- Links a thin printed circuit to an aluminium busbar in a battery module. It passes the bar's voltage to the circuit and the bar's heat to a thermistor.
- Datum: thermistor centre on the circuit's top face, x towards the bar.
- Thermistor: 0.8 mm along x, 1.6 mm across, 0.5 mm high. Its two traces leave towards -x and must not run under metal. Keep 1 mm clear of the chip.
- An epoxy dot, 5.5 mm square and centred on the chip, is added after soldering.
- Circuit pad: x = -4.5 to 9.8, 11 mm wide. The part is reflow-soldered here before the bar is present.
- Bar: edge at x = 10.5, top face 1.3 mm above the circuit. Laser-welded from above through a film opening 9 mm wide, ending at x = 18.
- Current: 0.1 A. Condensation occurs.
- Three per module, 150,000 a year.

Two different joints set the material: ordinary solder on the circuit and a laser weld on aluminium. Solder doesn't wet aluminium, but nickel takes both. Strip of 0.3 mm is thin enough to weld through, and at 7 mm wide its 2.1 mm² is ample for 0.1 A.

The heel is a fork, so that metal warmed by the bar stands on three sides of the thermistor. The gap is 4.5 mm wide, which leaves 1.45 mm either side of the chip and 1.1 mm behind it. The open end lets the chip's traces out. The epoxy dot overlaps each 1.25 mm prong by 0.5 mm and carries the heat across.

A 1.3 mm step lifts the head onto the bar, where it laps 6.5 mm for the weld. The head stays 1 mm inside the film opening at the sides and tip. Left bare there, the weld would get wet from condensation, and the aluminium would corrode beside the nickel. So after welding, a coat of acrylic lacquer covers the head, its edges and the bare aluminium in the opening. It laps 1 mm onto the film all round, as the opening starts right at the bar's edge and a seam there would let water in under the tab. The foot's flat reaches about 0.7 mm past the centre of mass, so the tab doesn't tip before soldering.

At 150,000 a year it comes from a progressive die, with bends of one thickness inside radius.

The part in FreeCAD (millimetres):

```python
"""Sensor tab. The thermistor's centre is at x = 23, and the circuit's top face at z = 0."""

import math

import FreeCAD as App
import Part
from FreeCAD import Vector

BAR_T = 1.5
FLEX_T = 0.2
TAB_W, TAB_R, TAB_TO = 7, 0.8, 40  # the head is lacquered over after welding
TAB_T, TAB_BEND_R = 0.3, 0.3
TAB_KNEE = 32.8
FORK_FROM, FORK_TO, FORK_W, FORK_R = 21, 24.5, 4.5, 0.5  # the thermistor's traces leave by the open end


def corners(x0, x1, y0, y1, r):
    return [(x0, y0, r), (x1, y0, r), (x1, y1, r), (x0, y1, r)]


def rounded(plan):
    """The face inside square corners (x, y, radius)."""
    points = [Vector(x, y, 0) for x, y, _ in plan]
    starts, ends = [], []
    for i, (_, _, r) in enumerate(plan):
        corner = points[i]
        back = (points[i - 1] - corner).normalize()
        ahead = (points[(i + 1) % len(points)] - corner).normalize()
        starts.append(corner + back * r)
        ends.append(corner + ahead * r)
    edges = []
    for i, (_, _, r) in enumerate(plan):
        edges.append(Part.LineSegment(ends[i - 1], starts[i]).toShape())
        if r:
            chord_middle = (starts[i] + ends[i]) * 0.5
            centre = starts[i] + ends[i] - points[i]
            middle = centre + (chord_middle - centre) * math.sqrt(2)
            edges.append(Part.Arc(starts[i], middle, ends[i]).toShape())
    return Part.Face(Part.Wire(edges))


def tab(bar_t):
    """It steps up from the circuit onto a bar of this thickness. A sensor tab's heel is a fork round the thermistor."""
    step, half = bar_t - FLEX_T, TAB_W / 2
    left, right = TAB_KNEE - TAB_T / 2, TAB_KNEE + TAB_T / 2
    inner, outer = TAB_BEND_R, TAB_BEND_R + TAB_T

    # side view, drawn in XY and stood up on XZ
    side = rounded([
        (FORK_FROM, 0, 0),
        (right, 0, outer),
        (right, step, inner),
        (TAB_TO, step, 0),
        (TAB_TO, step + TAB_T, 0),
        (left, step + TAB_T, outer),
        (left, TAB_T, inner),
        (FORK_FROM, TAB_T, 0),
    ])
    side.rotate(Vector(0, 0, 0), Vector(1, 0, 0), 90)
    side.translate(Vector(0, -TAB_W, 0))
    strip = side.extrude(Vector(0, 2 * TAB_W, 0))

    plan = rounded(corners(FORK_FROM, TAB_TO, -half, half, TAB_R))
    fork = rounded(corners(FORK_FROM - 2 * FORK_R, FORK_TO, -FORK_W / 2, FORK_W / 2, FORK_R))
    for face in (plan, fork):
        face.translate(Vector(0, 0, -bar_t))
    up = Vector(0, 0, 4 * bar_t)
    return strip.common(plan.extrude(up)).cut(fork.extrude(up))


result = tab(BAR_T)
Part.show(result)
```
